The back of a robot's torso is a thin formed shell with a service hatch that carries the stop button. Both need something firm behind them. Datum: the robot's middle plane x = 0, its centre y = 0 with y to the rear, z from the floor, in mm.

- Support: two steel tubes with rear faces at y = 30. M3 x 40 screws at (±42, 812) and (±42, 972) reach 34 past those faces.
- The shell's curved inner surface lies at about y = 78 to 92.
- Shell screws, 2.9 mm tapping: (±55, 790) and (±55, 1005).
- Hatch screws, 2.9 x 19 tapping: (±55, 848) and (±55, 946).
- The hatch opening, 94 wide and from z 851 to 943, must stay free for switches and wiring.
- Load: a 200 N slap on the stop button, at (0, 917).
- 60 a year.

This part has to follow a shell curved both ways. At 60 a year that points to powder printing in PA12, which needs no tool and holds tapping screws well.

A ring of 126 x 231 mm lies against the shell, about 9 mm thick. Its opening is 94 mm wide behind the hatch and 64 mm above and below it. Beside the hatch its bars are 16 mm wide, and the hatch screws sit in their middle.

Four posts of 13 mm reach forward to the tubes. Each has a 7 mm bore in which the screw's head goes down to 6 mm from the tube. So the M3 x 40 screw has its 34 mm left for what lies beyond, and the nylon under its head is short and creeps little.

The button sits above the middle, so a 200 N slap puts about 66 N on each upper post. On the 94 mm² that remain round the bore, this is about 0.7 MPa. The bars beside the hatch work much harder, since they bend between the posts. At worst each takes 100 N at the button's height, 105 mm from the lower post and 55 mm from the upper: 100 x 105 x 55 / 160 = 3600 N mm. On a section of 16 x 9 mm (216 mm³) this is about 17 MPa, against some 45 MPa that printed PA12 bears.

The part in FreeCAD (millimetres):

```python
"""Back frame. Bolted to the spine; the back shell and the hatch are screwed to it."""

import math
import FreeCAD as App
import Part
from FreeCAD import Vector

SIDES = (1, -1)


def between(rows, count, sizes=3):
    """Rows at even steps on curves that pass through the given ones and never overshoot them."""
    steps = [math.hypot(b[0] - a[0], max(abs(v - u) for u, v in zip(a[1:1 + sizes], b[1:1 + sizes]))) for a, b in zip(rows, rows[1:])]
    rates = [[(v - u) / h for u, v in zip(a, b)] for a, b, h in zip(rows, rows[1:], steps)]
    slopes = [rates[0], *([2 * p * q / (p + q) if p * q > 0 else 0 for p, q in zip(a, b)] for a, b in zip(rates, rates[1:])), rates[-1]]
    out = []
    for i in range(count):
        s, k = i * sum(steps) / (count - 1), 0
        while k < len(steps) - 1 and s > steps[k]:
            s, k = s - steps[k], k + 1
        t, h = s / steps[k], steps[k]
        out.append([(1 + 2 * t) * (1 - t) ** 2 * a + t * (1 - t) ** 2 * h * p + t * t * (3 - 2 * t) * b + t * t * (t - 1) * h * q
                    for a, b, p, q in zip(rows[k], rows[k + 1], slopes[k], slopes[k + 1])])
    return out


def along(rows, at):
    """The row at a first value of `at`, straight between its neighbours."""
    k = min(max(sum(r[0] <= at for r in rows), 1), len(rows) - 1)
    t = min(max((at - rows[k - 1][0]) / (rows[k][0] - rows[k - 1][0]), 0), 1)
    return [u + (v - u) * t for u, v in zip(rows[k - 1], rows[k])]


def running(lengths):
    """Running totals, from 0."""
    out = [0.0]
    for length in lengths:
        out.append(out[-1] + length)
    return out


def oval(half, front, back, full, count=5, crowd=1.0):
    """Points round a section, from the middle of its back. full: 2 an ellipse, 3 a rounded box. crowd over 1 packs them toward x = 0."""
    def quarter(depth):
        fine = [(half * math.sin(t) ** (2 / full), depth * max(math.cos(t), 0) ** (2 / full)) for t in (k * math.pi / 400 for k in range(201))]
        run = running(math.hypot(b[0] - a[0], b[1] - a[1]) for a, b in zip(fine, fine[1:]))
        table = [(s, *p) for s, p in zip(run, fine)]
        return [along(table, run[-1] * (f + (crowd - 1) * f * f) / crowd)[1:] for f in (k / count for k in range(count + 1))]
    side = quarter(back)[:-1] + [(x, -y) for x, y in quarter(front)[::-1]]
    return side + [(-x, y) for x, y in side[-2:0:-1]]


def sunk(grid, wall):
    """The same net of points, moved inward square to its surface (outward if wall is negative). The end sections stay flat."""
    if not wall:
        return grid
    count, out = len(grid[0]), []
    for i, ring in enumerate(grid):
        before, after = grid[max(i - 1, 0)], grid[min(i + 1, len(grid) - 1)]
        flat = (ring[count // 3] - ring[0]).cross(ring[2 * count // 3] - ring[0]).normalize()
        moved = []
        for j, p in enumerate(ring):
            a, b = ring[j - 1], ring[(j + 1) % count]
            tangent = (b - p).normalize() + (p - a).normalize()
            way = tangent.cross(after[j] - before[j]).normalize()
            if i in (0, len(grid) - 1):
                way = (way - flat * way.dot(flat)).normalize()
            moved.append(p + way * wall)
        out.append(moved)
    return out


def lofted(grid):
    """A smooth solid through the sections of a net, with the loft's own seam in front."""
    turn = len(grid[0]) // 2
    grid = [ring[turn:] + ring[:turn] for ring in grid]
    count = len(grid[0])
    marks = running(sum((ring[(j + 1) % count] - ring[j]).Length for ring in grid) / len(grid) for j in range(count))
    wires = []
    for ring in grid:
        curve = Part.BSplineCurve()
        curve.interpolate(Points=ring, PeriodicFlag=True, Parameters=marks)
        wires.append(Part.Wire([curve.toShape()]))
    return Part.makeLoft(wires, True, False, False, 8)


def rod(d, start, end):
    """A round bar from one point to another."""
    way = Vector(end) - Vector(start)
    return Part.makeCylinder(d / 2, way.Length, Vector(start), way)


def hit(form, start, end):
    """Where a line from outside to inside first meets a form, and the outward normal there."""
    start, end = Vector(start), Vector(end)
    inside = Part.makeLine(start, end).common(form)
    point = min((v.Point for v in inside.Vertexes), key=lambda p: (p - start).Length)
    skin = max(form.Faces, key=lambda f: f.Area)
    normal = skin.normalAt(*skin.Surface.parameter(point))
    return point, normal * -1 if normal.dot(end - start) > 0 else normal


TORSO_ROWS = [(622, 154, 82, 82, 3.1, 0.56), (652, 154, 83, 83, 3.1, 0.56), (680, 154, 86, 87, 3.1, 0.5), (700, 153.5, 89, 91, 3, 0.27), (722, 152, 92, 94, 2.9, 0.09),
              (750, 150, 94, 96, 2.8, 0.01), (795, 145, 95, 94, 2.7, 0), (803, 142, 93, 92, 2.7, 0), (811, 139.5, 91.5, 90.5, 2.7, 0), (833, 139, 91.5, 90, 2.7, 0),
              (852, 138.5, 93, 90, 2.7, 0), (891, 134, 94, 88, 2.8, 0), (929, 127, 95, 86, 2.9, 0), (970, 121, 95, 85, 3.1, 0), (1010, 119.5, 94, 84, 3.3, 0),
              (1050, 119, 91, 80, 3.3, 0), (1072, 118, 86, 74, 3.3, 0), (1084, 112, 78, 66, 3.1, 0), (1091, 96, 67, 58, 2.7, 0), (1095, 72, 57, 53, 2.2, 0),
              (1098, 54, 52, 52, 2, 0), (1104, 50, 50, 50, 2, 0), (1125, 50, 50, 50, 2, 0)]
TORSO_WALL = 2.85
CROTCH_WIDTH = 18
DRAFT = math.tan(math.radians(3))  # of the formed torso halves


def torso_net():
    """Sides and top lean in from the parting, for the forming tool's draft."""
    def point(x, y, z, half_width, crotch):
        y *= 1 - crotch / (1 + (x / CROTCH_WIDTH) ** 2)
        top = min(max((z - 1050) / 35, 0), 1)
        return Vector(x * (1 - DRAFT * y / half_width), y, z - DRAFT * y * top)
    return [[point(x, y, z, w, crotch) for x, y in oval(w, f, b, n, 11, 3.2)] for z, w, f, b, n, crotch in between(TORSO_ROWS, 66)]


def torso_form(wall=0):
    return lofted(sunk(torso_net(), wall))


CLEAR = {2: 2.4, 2.5: 2.9, 3: 3.4, 4: 4.5, 5: 5.5, 6: 6.6, 8: 9}
PILOT = {2.2: 1.7, 2.9: 2.3, 3.5: 2.8}  # for tapping screws


def corners(x, y):
    return [(a * x, b * y) for a in SIDES for b in SIDES]


TUBE = 30
SPINE_X, SPINE_Y = 42, 15
BACK_BOLT_Z = (812, 972)
BACK_BOLTS = [(s * SPINE_X, z) for s in SIDES for z in BACK_BOLT_Z]
HATCH_WINDOW = (94, 92)
HATCH_Z = 897
HATCH_SCREWS, BACK_SCREWS = [(x, HATCH_Z + z) for x, z in corners(55, 49)], [(s * 55, z) for s in SIDES for z in (790, 1005)]


def panel(wide, high, radius, z, y0, y1):
    """A rounded rectangle in x and z, run along y."""
    box = Part.makeBox(wide, y1 - y0, high, Vector(-wide / 2, y0, z - high / 2))
    return box.makeFillet(radius, [e for e in box.Edges if abs(e.tangentAt(e.FirstParameter).y) > 0.9])


def along_y(d, points, y0, y1):
    return [rod(d, (x, y0, z), (x, y1, z)) for x, z in points]


torso, lining, foot = torso_form(), torso_form(TORSO_WALL + 0.05), SPINE_Y + TUBE / 2
frame = panel(126, 231, 8, HATCH_Z + 0.5, 60, 120)
frame = frame.cut(lining.translated(Vector(0, -9, 0)))
frame = frame.cut([panel(HATCH_WINDOW[0], 130, 6, HATCH_Z - 4, 0, 120), panel(64, 200, 6, HATCH_Z, 0, 120)])
frame = frame.fuse(along_y(13, BACK_BOLTS, foot, 120))
frame = frame.common(lining)
frame = frame.cut(along_y(CLEAR[3], BACK_BOLTS, 0, foot + 6) + along_y(7, BACK_BOLTS, foot + 6, 120) + along_y(PILOT[2.9], HATCH_SCREWS, 60, 120))
for x, z in BACK_SCREWS:
    point, normal = hit(torso, (x, 200, z), (x, 0, z))
    frame = frame.cut(rod(PILOT[2.9], point, point - normal * 15))

result = frame
Part.show(result)
```
